Two removable hatch panels on a vehicle's plastic deck must keep out rain and spray. This piece seals one of them.

Datum: the panel's centre.

- Panel above: 546 x 732 mm, corners of 14 mm radius, aluminium, 4 mm thick.
- Deck opening below: 440 x 620 mm, corners of 40 mm radius. The deck round it is flat for 45 mm at the sides and 46 at the outer end, and then rounds down; toward the other hatch it stays flat.
- Six M6 screws at x ±245, y 0 and ±300. Each passes through a rigid spacer, 12 mm across and 2 mm high, which sets the gap between deck and panel.
- The panel is taken off for service and must seal again afterwards.
- Outdoors, -10 to +50 °C.
- 50 a year.

The spacers fix the gap at 2 mm, so the seal only has to be thicker and soft. Closed-cell EPDM foam, 3 mm thick, is squeezed by a third at the spacers. It soaks up no water and recovers when the panel comes off.

With the six screws alone, the foam is hardly squeezed in the middle of the ends, where they stand 490 mm apart, and spray can get in: foam that pushes back with 30 kPa loads the panel's end with 1.7 N/mm, which would bow it by 9 mm even if half the panel's length bent with it, and 1 mm frees the foam. So the gasket has holes for ten more, at x ±245, y ±150 and at x 0 and ±120, y ±335; all sixteen stand at most 150 mm apart, where even a 56 mm strip of panel alone bows by only 0.5 mm. The designers of panel and deck are asked for the same ten: each takes a 6.6 mm hole in the panel, an M6 insert in the deck, and a spacer like the others.

It is one closed frame, because a frame made up of strips would have joints to leak. It fills the whole overlap of panel and deck, 53 mm wide at the sides and 56 at the ends. The outer 8 mm at the sides and 10 at the outer end lie over the deck's rounded edge, and add little to the seal. The screw holes are 13 mm, which leaves 0.5 mm round each spacer, so that the foam doesn't climb onto it. Between the holes and the opening 18.5 mm of foam remain, and water that gets down a screw still has that to cross.

Laser cutting from sheet needs no die for 50 a year.

The part in build123d (millimetres):

```python
"""Panel gasket."""

from build123d import *

PANEL = (546, 732)
OPENING = (440, 620)
OPENING_R = 40
PANEL_FOAM = 3
PANEL_SPACER = (6.4, 12)
# At most 150 apart, so that the panel doesn't bow off the foam
PANEL_SCREWS = [(x, y) for x in (-245, 245) for y in (-300, -150, 0, 150, 300)]
PANEL_SCREWS += [(x, y) for x in (-120, 0, 120) for y in (-335, 335)]

with BuildPart() as gasket:
    with BuildSketch():
        RectangleRounded(*PANEL, 14)
        RectangleRounded(*OPENING, OPENING_R, mode=Mode.SUBTRACT)
        with Locations(*PANEL_SCREWS):
            Circle(PANEL_SPACER[1] / 2 + 0.5, mode=Mode.SUBTRACT)
    extrude(amount=PANEL_FOAM)

result = gasket.part
```
